A drone's propeller blades fold sideways, and each needs a pivot that also holds it against 2.4 kN of outward pull at full speed. On the pivot's axis, the hub below and a strap above face each other 16.6 mm apart, each with a recess 10 mm across and 2 mm deep and a hole for an M5 bolt that should only clamp; between them lie a 2 mm washer, the blade's nylon eye, 14 mm high with an 18 mm bore, and a wave spring, all of which must turn freely in dust and spray. At eight to an aircraft, 4,000 are used a year.

If the bolt took the pull it would bend across the 16.6 mm gap, so the bush takes it instead. A spigot at each end, 9.94 mm across and 1.9 mm long, enters the recess, and the load passes in double shear. Round the bolt's 5.1 mm hole each spigot has 57 mm², so 1,200 N gives 21 MPa. With its chamfer off, 1.6 mm of its length presses on the recess with 1,200/(9.94 x 1.6) = 75 MPa, and for that I choose 7075-T6.

The body is 17.91 mm across, which leaves 0.09 mm in the eye for free turning, and spreads the pull over the nylon at about 10 MPa. Its shoulders are 16.6 mm apart, the same as the faces, so the bolt clamps metal on metal and never pinches the blade. The spigots stop 0.1 mm short of the recesses' floors for the same reason.

All of it is round, so it is turned from bar, with small chamfers to lead it in. Anodising gives the eye a hard surface to run on.

The model, in build123d:

```python
"""Blade bush."""

from build123d import *

LUG_T = 14
LUG_HOLE = 18
BLADE_WASHER, WAVE_GAP = (25, 18.2, 2), 0.6
HUB_GAP = BLADE_WASHER[2] + LUG_T + WAVE_GAP
BUSH_SEAT_D, BUSH_SEAT, BUSH_BORE = 10, 2, 5.1  # the bush's spigots are let into hub and strap, which take the blade's pull
BUSH_D, BUSH_SPIGOT_D, BUSH_SPIGOT_L = LUG_HOLE - 0.09, BUSH_SEAT_D - 0.06, BUSH_SEAT - 0.1


def half_section(points, axis="Z"):
    """The face that is revolved for a round piece, from (diameter, position along the axis)."""
    with BuildSketch(Plane.XZ if axis == "Z" else Plane.XY) as section:
        with BuildLine():
            Polyline([(d / 2, s) if axis == "Z" else (s, d / 2) for d, s in points], close=True)
        make_face()
    return section.sketch


BUSH_END = [(BUSH_SPIGOT_D - 0.6, -BUSH_SPIGOT_L), (BUSH_SPIGOT_D, 0.3 - BUSH_SPIGOT_L), (BUSH_SPIGOT_D, 0), (BUSH_D - 0.6, 0), (BUSH_D, 0.3)]

half = [(BUSH_BORE, -BUSH_SPIGOT_L), *BUSH_END]
section = half_section([*half, *((d, HUB_GAP - z) for d, z in reversed(half))])
with BuildPart() as bush:
    revolve(section)

result = bush.part
```
